Under the sieves of a combine, two cross augers lie side by side, 500 mm apart. Design the trough that catches what falls and leads it to one auger. All heights are from that auger's axis.

- The auger is 130 across and turns at 620 rpm.
- The side walls are 740 apart inside. Grain leaves through a round hole of 144 in the right wall, centred on the auger.
- The trough must catch everything within about 250 to each side of the axis.
- The shaking sieve frame comes down to 120 above the axis.
- Load: moving grain, dust and some damp chaff.
- Two a machine, 400 a year.

Grain must slide in from 250 on each side, yet the sieve leaves only 120 of height. Sides at 45° would end about 146 above the axis and hit it. At 35° they end at 86. That is close to the angle at which paddy stops sliding, so damp grain is a point to test.

The bottom is rolled to an inner radius of 72. It runs flush into the 144 hole and leaves 7 mm round the auger, so no ledge holds grain at the outlet.

Arc and both 252 mm sides are one sheet of 1.52 mm mild steel, laser-cut and rolled, with no seam under the grain. It is 740 long and is welded to both walls, which hold its shape. Each side reaches 248 from the axis, so neighbouring troughs almost touch.

The model, in build123d:

```python
"""Auger trough."""

import math
from functools import cache
from build123d import *

def span(middle, size):
    return middle - size / 2, middle + size / 2


def polar(radius, degrees, centre=(0, 0)):
    return centre[0] + radius * math.cos(math.radians(degrees)), centre[1] + radius * math.sin(math.radians(degrees))


LIGHT = 1.52
THRESHER_W = 740
TROUGH_R = 72


def spot(axis, at, u, v):
    """The point (u, v) of the plane across an axis: (y, z) across x, (x, z) across y, (x, y) across z."""
    return Vector({"x": (at, u, v), "y": (u, at, v), "z": (u, v, at)}[axis])


def rolled(axis, ends, t, centre, radius, angles, tails=(0, 0)):
    """A sheet rolled anticlockwise to an inner radius between two angles, with a straight tail at each end."""
    at = lambda r, angle, run=0: spot(axis, min(ends), *polar(run, angle + 90, polar(r, angle, centre)))
    edges = [Edge.make_three_point_arc(*(at(r, a) for a in (angles[0], sum(angles) / 2, angles[1]))) for r in (radius, radius + t)]
    for angle, run in zip(angles, (-tails[0], tails[1])):
        points = [at(radius, angle), at(radius, angle, run), at(radius + t, angle, run), at(radius + t, angle)]
        edges += [Edge.make_line(a, b) for a, b in zip(points, points[1:]) if (a - b).length > 1e-6]
    extrude(Face(Wire(edges)), amount=abs(ends[1] - ends[0]), dir=spot(axis, 1, 0, 0))


@cache
def make_auger_trough():
    with BuildPart() as piece:
        rolled("x", span(0, THRESHER_W), LIGHT, (0, 0), TROUGH_R, (235, 305), (252, 252))
    return piece.part


result = make_auger_trough()
```
